- Carries water from a swivel at a faucet's body over to an outlet that points straight down.
- Datum: centre of the lower end, z = 0, on the vertical swivel axis.
- Lower end: joined to a turned brass spigot with a 13 mm bore; its 16 mm long stub will be cut to suit the tube.
- Outlet end: joined to a brass adapter with a 13 mm bore and an 8 mm stub. It may lie 180 to 230 mm from the swivel axis, at least 100 mm above the datum.
- Highest point: 290 mm at most.
- A riser pipe stands 34 mm from the swivel axis, 17 mm thick.
- Load: 100 N down on the outlet, as abuse; 34.5 bar proof.
- Mass: 0.2 kg at most.
- Drinking water to 60 °C; on show, wiped daily.
- 8,000 a year.

A bent tube is the lightest way to span this. I choose low-lead red brass C23000 in half-hard temper, 11/16 in (17.46 mm) outside with a 0.8 mm wall, polished and chromed after joining.

The reach is 203 mm. The abuse load bends the foot with 100 × 203 = 20,300 N·mm; on a section of 167 mm³ that is 122 MPa. Annealed tube would be at or past yield, so both ends are soft-soldered, not brazed.

The shape is a 134 mm straight, one half circle of 101.5 mm radius and a 4 mm straight tip. The radius is 5.8 times the tube's diameter, which a thin wall takes well. The tube is bent with a longer tail and cut back. Its top is at 244 mm.

The tip is reamed to 16 mm for 9 mm, to give the adapter's stub a round, straight hole. Mass is 41.9 mm² × 457 mm × 8.75 g/cm³ = 167 g; a 1.6 mm wall would weigh about 320 g.

The part in CadQuery (millimetres):

```python
"""Gooseneck."""

import cadquery as cq

INCH = 25.4
TUBE_D = 11 / 16 * INCH
REACH = 203
RISE = 134
TIP_L = 4
TUBE_WALL = 0.8
TIP_BORE = 16
TIP_BORE_L = 9
TUBE_BORE = TUBE_D - 2 * TUBE_WALL

path = (
    cq.Workplane("XZ")
    .moveTo(0, 0)
    .lineTo(0, RISE)
    .threePointArc((REACH / 2, RISE + REACH / 2), (REACH, RISE))
    .lineTo(REACH, RISE - TIP_L)
    .wire()
)

tube = cq.Workplane("XY").circle(TUBE_D / 2).circle(TUBE_BORE / 2).sweep(path)

tip_bore = (
    cq.Workplane("XY", origin=(REACH, 0, RISE - TIP_L))
    .circle(TIP_BORE / 2)
    .extrude(TIP_BORE_L)
)

result = tube.cut(tip_bore)
```
